We need the cap for the plain end of a crawler's electronics tube, two a year. Datum: the tube's end face and axis.

The tube is 110 mm outside. Its mouth is 106.4 mm across for 8.5 mm, then narrows to a 105 mm sealing bore, from 11.1 to 25 mm deep. Three M4 screws enter through the tube's wall, 5 mm from its end, at 15°, 165° and 270°. An internal disc lies 24 mm in.

The cap also carries a vacuum-test plug, M16 × 1.5 with a 12 mm thread, 33.5 mm above the axis, and a 28 mm zinc disc on an M5 screw at the centre. That M5 thread must also take a knob for pulling the cap.

Pressure is 0.1 MPa from outside, in seawater.

Water gets behind the flange as far as the O-rings, so pressure acts on the 105 mm bore and pushes the cap inward with 0.1 MPa × 8,660 mm² = 870 N. A flange 110 mm across and 3 mm thick takes that on the tube's end, so the three screws only hold the cap in place.

It is turned from 6061. The spigot is 104.9 mm across and reaches 23 mm in, 1 mm short of the disc. Two grooves near its inner end hold O-rings of 2 mm cord, squeezed 20%, the second as a reserve. They pass the screw holes inside the wide mouth and so aren't cut.

Behind them the cap steps up to 106.2 mm and fills the mouth, which gives the M4 screws metal close to the tube.

The floor is 12 mm thick to hold the test plug's whole thread. The rest is hollowed, 88 mm across and 14 mm deep, which saves 230 g. The M4 and M5 threads are blind, so none of them is a leak path.

The model, in CadQuery:

```python
"""Blank cap. z = 0 is its inner end and +z points out of the tube, whose end face lies at z = 23; +y is up, and angles run from +x toward +y."""

import math
import cadquery as cq

CORD_GROOVE_W = 2.7
CORD_GROOVE_DEPTH = 1.6
POD_D = 110
POD_SEAT_D = 105
MOUTH_D = 106.4
MOUTH_L = 8.5
CAP_FLANGE, CAP_SPIGOT, CAP_FLOOR, CAP_RECESS_D, CAP_GROOVES, CAP_SCREW_IN = 3, 23, 12, 88, (2.5, 7.5), 5
PORT_R = 33.5
PORT_PITCH = 1.5
LEAD_SHELL_PORT = 16
DOWN = (0, 0, -1)
PITCH = {3: 0.5, 4: 0.7, 5: 0.8, 6: 1, 8: 1.25, 16: PORT_PITCH, 20: PORT_PITCH}


def tapped(at, along, d, depth):
    """A thread of that depth; its core hole goes three pitches deeper."""
    return at, along, round(d - PITCH[d], 2), depth + 3 * PITCH[d], d, depth


def drill(body, holes):
    """Drills the holes, with the drill's point, in the body."""
    for at, along, d, depth, tap, tap_depth in holes:  # depth: of the full diameter
        r = d / 2
        mouth = [(tap / 2, 0), (tap / 2, tap_depth), (r, tap_depth)]
        cutter = section([(0, 0), *mouth, (r, depth), (0, depth + 0.6 * r)]).revolve(360, (0, 0), (0, 1))
        body = body.cut(cutter.val().moved(cq.Plane(origin=at, normal=along).location))
    return body


def chamfered(profile):
    """The corners (r, z) of a turned section; a third number breaks that corner."""
    points = []
    for before, (r, z, *cut), after in zip(profile[-1:] + profile[:-1], profile, profile[1:] + profile[:1]):
        for other in (before, after) if cut else ():
            share = cut[0] / math.dist((r, z), other[:2])
            points.append((r + (other[0] - r) * share, z + (other[1] - z) * share))
        points += [] if cut else [(r, z)]
    return points


def section(profile):
    return cq.Workplane("XZ").polyline(chamfered(profile)).close()


def cord_grooves(seat_d, play, starts):
    top, floor = seat_d / 2 - play, seat_d / 2 - CORD_GROOVE_DEPTH
    return [p for z in starts for p in ((top, z), (floor, z), (floor, z + CORD_GROOVE_W), (top, z + CORD_GROOVE_W))]


def polar(r, angle):
    return r * math.cos(math.radians(angle)), r * math.sin(math.radians(angle))


CAP_SCREW_ANGLES = (15, 165, 270)  # unevenly spaced, so that the cap fits one way only
CAP_L, CAP_R, CAP_STEP_R, CAP_STEP = CAP_SPIGOT + CAP_FLANGE, POD_SEAT_D / 2 - 0.05, MOUTH_D / 2 - 0.1, CAP_SPIGOT - MOUTH_L + 0.3
CAP_RECESS = CAP_L - CAP_FLOOR
END_CAP = [(0, CAP_RECESS), (CAP_RECESS_D / 2, CAP_RECESS), (CAP_RECESS_D / 2, 0, 0.5), (CAP_R, 0, 1), *cord_grooves(POD_SEAT_D, 0.05, CAP_GROOVES),
           (CAP_R, CAP_STEP - 0.6), (CAP_STEP_R, CAP_STEP), (CAP_STEP_R, CAP_SPIGOT), (POD_D / 2, CAP_SPIGOT, 0.3), (POD_D / 2, CAP_L, 1), (0, CAP_L)]
CAP_HOLES = [tapped((0, 0, CAP_L), DOWN, 5, 6.2),  # for the anode, or for a knob that draws the cap
             *[tapped((*polar(CAP_STEP_R, a), CAP_SPIGOT - CAP_SCREW_IN), (*polar(-1, a), 0), 4, 7.2) for a in CAP_SCREW_ANGLES]]
BLANK_CAP_HOLES = [*CAP_HOLES, tapped((0, PORT_R, CAP_L), DOWN, LEAD_SHELL_PORT, CAP_FLOOR + 3)]

piece = section(END_CAP).revolve(360, (0, 0), (0, 1))
result = drill(piece, BLANK_CAP_HOLES)
```
